Two small servo motors in a robot's forearm each drive a toothed belt, HTD 5M, 9 mm wide. Design the pulley for their shafts; 3,000 are needed a year.

All distances run outward from the motor's mounting face. The shaft is 8 mm thick and ends at 20 mm. Its last 10 mm has a flat, 3.5 mm from the centre. The belt's middle lies at 15.25 mm. The driven pulleys guide the belt on the outer side only, with a rim from 20 to 21.5 mm. Screw heads on the motor's plate reach 8 mm, and a cover's inside lies at 23 mm.

The ratios call for 14 teeth. Peak torque is 0.65 N m, reversing constantly, at up to 4,600 rpm. The space is closed and dry. The pulley must come off for a change of motor.

Fourteen teeth make a pulley only 21.1 mm across, with 8.4 mm from centre to tooth root. There is no room for a separate hub, so the fixing has to go through the teeth.

An M4 thread runs from a tooth gap to the bore, 7 mm from the inner end. That puts it 16 mm from the motor's face, on the shaft's flat. A set screw 4 mm long then ends 7.5 mm from the centre, 0.9 mm below the tooth root, and the belt never meets it. Tightened to 1.5 N m, it presses on the flat with about 1.5 / (0.2 x 0.004) = 1,900 N. At a friction of 0.15, on the flat and on the bore's far side, that holds 0.15 x 1,900 x (0.0035 + 0.004) = 2.1 N m, three times the peak. It goes in with thread locker, as the torque reverses.

The pulley is 12.5 mm wide, from 9 to 21.5 mm, with a 1.5 mm rim on the motor's side. Between this and the driven pulley's rim the belt has 9.5 mm. It is turned from 6061, its bore reamed, its tooth gaps milled, and anodised against wear.

CAD program (OpenSCAD, mm):

```openscad
// Wrist motor pulley. z runs outward from its inner end, which lies 9 mm from the motor's mounting face.

$fn = 96;
eps = 0.01;

// Tip radius of an HTD 5M pulley.
function pulley_radius(teeth) = round((teeth * BELT_PITCH / (2 * PI) - 0.57) * 100) / 100;

BELT_PITCH = 5;
GROOVE_W = 3.2;
GROOVE_DEPTH = 2.2;
PULLEY_W = 12.5;
RIM_T = 1.5;
RIM_H = 2.3;
SET_SCREW_Z = 7;
SET_SCREW_D = 4;
SHAFT_D = 8;

teeth = 14;

// The turned piece, with every outside corner chamfered.
module pulley_blank(teeth, d, edge) {
    r = pulley_radius(teeth);
    rim_r = r + RIM_H;
    rotate_extrude()
        polygon([
            [d / 2 + edge, 0],
            [rim_r - edge, 0],
            [rim_r, edge],
            [rim_r, RIM_T - edge],
            [rim_r - edge, RIM_T],
            [r, RIM_T],
            [r, PULLEY_W - edge],
            [r - edge, PULLEY_W],
            [d / 2 + edge, PULLEY_W],
            [d / 2, PULLEY_W - edge],
            [d / 2, edge]
        ]);
}

module slot(length, width) {
    hull()
        for (x = [-1, 1] * (length - width) / 2)
            translate([x, 0])
                circle(d = width);
}

module pulley_set_screw(teeth) {
    r = pulley_radius(teeth);
    translate([3, 0, SET_SCREW_Z])
        rotate([0, 90, 0])
            cylinder(d = SET_SCREW_D, h = r - 3 + eps);
}

// An HTD 5M pulley with one rim; its mate has the rim on the other side. A tooth gap lies on the x axis.
module pulley(teeth, d) {
    r = pulley_radius(teeth);
    difference() {
        pulley_blank(teeth, d, 0.3);
        translate([0, 0, RIM_T])
            linear_extrude(PULLEY_W)
                for (i = [0 : teeth - 1])
                    rotate(i * 360 / teeth)
                        translate([r - GROOVE_DEPTH + 4, 0])
                            slot(8, GROOVE_W);
    }
}

difference() {
    pulley(teeth, SHAFT_D);
    pulley_set_screw(teeth);
}
```
